This cover closes one side of a tote robot's turning fork, over cables, nuts and a sensor that stand up to 60 mm out from an upright aluminium side plate. The plate is 8 mm thick, 690 long and 300 high, with its outer face 274 from the turn axis and its middle level with that axis, and its top and bottom edges are free for fixings. More than 280 mm from its middle, only nuts and screws stand out from it, by 10 mm at most. Everything on the fork must stay within a radius of 460 mm as it turns; technicians take the cover off for service, it gets only light knocks indoors, and two per robot make 600 a year.

The turning circle shapes this cover. A plain box 355 mm out and 350 mm to each end would have its corners at 499 mm from the axis. So the flat side is only 530 mm long, and from its ends two wings slant back by 42 degrees. The corners then lie at 443 and 448 mm.

It is one piece of 1.5 mm 5052 aluminium, laser-cut, bent and powder coated. This alloy bends well, and the part rides on a fork that has to be lifted and turned. The flat side leaves about 79 mm of depth outside the plate.

A lid at top and bottom follows the outline of the wings and laps over the plate's edges. Three M4 screws in each lid go into those edges, so the cover pulls off sideways. The lids stand 301 mm apart inside: at 300 mm, just the plate's height, a coat of about 0.1 mm on each would make them bind and scrape. The coat leaves 300.8 mm, and anything from 300.5 to 301 mm, measured over it, will do; the screws then draw the lids down. The shape is symmetrical, and one part fits both sides.

The model, in build123d:

```python
"""Housing. Its flat side lies on z = 0, outside down; x runs along the fork."""

import math
from build123d import *

LEFT = (1, 0, 0)
RIGHT = (-1, 0, 0)
UP = (0, 0, 1)
SIDES = {1: "left", -1: "right"}
CLEAR = {3: 3.4, 4: 4.5, 5: 5.5, 6: 6.6, 8: 9, 10: 11, 12: 13.5, 14: 15.5}
SKIN = 1.5
HOUSING_X, HOUSING_TIP_X, HOUSING_Y, HOUSING_TIP_Y, HOUSING_Z = 355, 279, 265, 350, (260, 563)
HOUSING_SCREWS = (-250, 0, 250)
LID_PLAY = 0.5  # between each bare lid and the plate's edge: room for the coat, and the screws close the rest
ARM_X = 220
ARM_T = 6
GUIDE_H = 16
MIDDLE_X = ARM_X + ARM_T + GUIDE_H
MIDDLE_T = 8
SIDE_X, SIDE_T = MIDDLE_X + MIDDLE_T + GUIDE_H, 8


def flange(face, a, b, angle, leaf, t, r):
    """Bends a leaf off the left of the edge a-b of a flat that lies on the plane face. leaf: its length, or its outline."""
    a, b = Vector(a), Vector(b)
    width, pivot = (b - a).length, t + r if angle > 0 else -r
    edge = face.location * Plane(a, b - a, UP).location
    section = Face(Wire.make_polygon([(0, 0, 0), (width, 0, 0), (width, 0, t), (0, 0, t)]))
    beyond = edge * Pos(0, 0, pivot) * Rot(angle, 0, 0) * Pos(0, 0, -pivot)
    points = leaf if isinstance(leaf, list) else [(0, 0), (width, 0), (width, leaf), (0, leaf)]
    add([edge * Solid.revolve(section, abs(angle), Axis((0, 0, pivot), LEFT if angle > 0 else RIGHT)),
         beyond * Solid.extrude(Face(Wire.make_polygon(points)), (0, 0, t))])


def block(x0, x1, y0, y1, z0, z1, mode=Mode.ADD):
    with Locations(((x0 + x1) / 2, (y0 + y1) / 2, (z0 + z1) / 2)):
        Box(abs(x1 - x0), abs(y1 - y0), abs(z1 - z0), mode=mode)


def boss(d, z0, z1, points=((0, 0),), on=Plane.XY, mode=Mode.ADD):
    with Locations(*[on.location * Pos(x, y, (z0 + z1) / 2) for x, y in points]):
        Cylinder(d / 2, abs(z1 - z0), mode=mode)


def holes(d, z0, z1, points=((0, 0),), on=Plane.XY):
    boss(d, z0, z1, points, on, Mode.SUBTRACT)


dy, dx = HOUSING_TIP_Y - HOUSING_Y, HOUSING_X - HOUSING_TIP_X
x, y, deep = HOUSING_Y - 1, (HOUSING_Z[1] - HOUSING_Z[0]) / 2 + LID_PLAY - 2 * SKIN, HOUSING_X - SIDE_X - 2 * SKIN
span = 2 * x - 4
lid = [(0, 0), (span, 0), (span, 2), (span + 7, 2), (span + dy + 2, dx - 3), (span + dy + 2, deep), (-dy - 2, deep), (-dy - 2, dx - 3), (-7, 2), (0, 2)]
slant = math.hypot(dx, dy) - 1
wing = [(0, 0), (2 * y, 0), (2 * y, 3), (2 * y + 1, 3), (2 * y + 1, slant), (-1, slant), (-1, 3), (0, 3)]
with BuildPart() as part:
    block(-x, x, -y, y, 0, SKIN)
    for s in SIDES:
        flange(Plane.XY, (s * x, s * y), (s * x, -s * y), round(math.degrees(math.atan2(dx, dy))), wing, SKIN, SKIN)
        flange(Plane.XY, (s * (2 - x), s * y), (s * (x - 2), s * y), 90, lid, SKIN, SKIN)
    holes(CLEAR[4], -2 * y, 2 * y, [(k, HOUSING_X - SIDE_X - SIDE_T / 2) for k in HOUSING_SCREWS], Plane.XZ)

result = part.part
```
